A vehicle trims itself under water by moving a stack of steel plates along its keel. One slider at each end of the stack carries it on two rods. Positions are from the lead screw's axis, across and up.

- Rods: stainless, 25 mm, at ±110 across.
- Two M12 ties clamp the stack, at (−55, 35) and (55, −35). Their lock nuts, 18 mm across flats, bear straight on the sliders.
- The lead nut's body is 41.8 mm across; two M6 screws hold its flange, at 30 mm above and below the axis.
- Room: two round housings of 148 mm radius lie at (±185, 200). The skin is 450 mm from the hull's axis, which is 350 above the screw.
- The stack weighs 60 kg in all, and sees 2 g on the road. It travels 500 mm at 10 mm/s.
- Flooded with sea water; no grease.
- 40 a year.

Sliding on stainless rods in sea water without grease calls for a plastic that swells little: acetal. With the bearings bored straight into a 20 mm plate, no separate bushes are needed.

At 2 g the four rod holes share 1,180 N, so 294 N each. On 25 × 20 mm that is 0.6 MPa, very little for acetal. The holes are 25.5 mm, and are drilled after the outline is cut, as they are the only ones that need a good bore. The half millimetre of play lets the slider run on rods that are not quite parallel.

The outline is 320 mm wide and 140 high, with its upper corners cut back under the two housings and its lower ones inside the skin's curve. A 44 mm hole clears the nut's body, 15 mm holes clear the ties, and two M6 threads in the plate take the nut's screws.

On their own, the ties' nuts have too little acetal under them. The steel plates hang between the sliders by friction: at a coefficient of 0.2, 2 g asks for 590 / 0.2 = 2,950 N of clamping at each end, or 1,475 N from each tie. Round a 15 mm hole an M12 nut bears on 78 mm² at most, so that is 19 MPa with nothing in reserve; the acetal creeps and the stack works loose. The designer of the ties is therefore asked for a large stainless washer under each nut, 37 mm across and 3 thick, and for ties 6 mm longer. The slider's faces are flat and clear round the tie holes to suit. A washer bears on 898 mm², so each tie is drawn up to 3,000 N, twice the need, at only 3.3 MPa; the reserve is for the tension that acetal still loses in time.

The model, in CadQuery:

```python
"""Trim slider."""

import cadquery as cq

TRIM_PLATE_T = 20
TRIM_ROD_Y = 110
TRIM_ROD_D = 25
TRIM_TIE = (55, 35)

TRIM_RODS = [(-TRIM_ROD_Y, 0), (TRIM_ROD_Y, 0)]
TRIM_TIES, LEAD_NUT_BOLTS = [(-TRIM_TIE[0], TRIM_TIE[1]), (TRIM_TIE[0], -TRIM_TIE[1])], [(0, -30), (0, 30)]


def trim_outline():
    """The mass fills the keel under the two long housings."""
    side = [(100, -70), (160, -35), (160, 30), (70, 70)]
    corners = [*side, *((-y, z) for y, z in side[::-1])]
    return (
        cq.Sketch()
        .polygon([*corners, corners[0]])
        .vertices()
        .fillet(20)
        .reset()
        .circle(22, mode="s")
        .push(TRIM_TIES)  # on a slider, a washer 37 across lies round each
        .circle(7.5, mode="s")
        .reset()
    )


outline = trim_outline()
thickness = TRIM_PLATE_T

result = (
    cq.Workplane("XY")
    .placeSketch(outline)
    .extrude(thickness)
    .faces(">Z")
    .workplane(origin=(0, 0, 0))
    .pushPoints(LEAD_NUT_BOLTS)
    .hole(6)
    .pushPoints(TRIM_RODS)
    .hole(TRIM_ROD_D + 0.5)
)
```
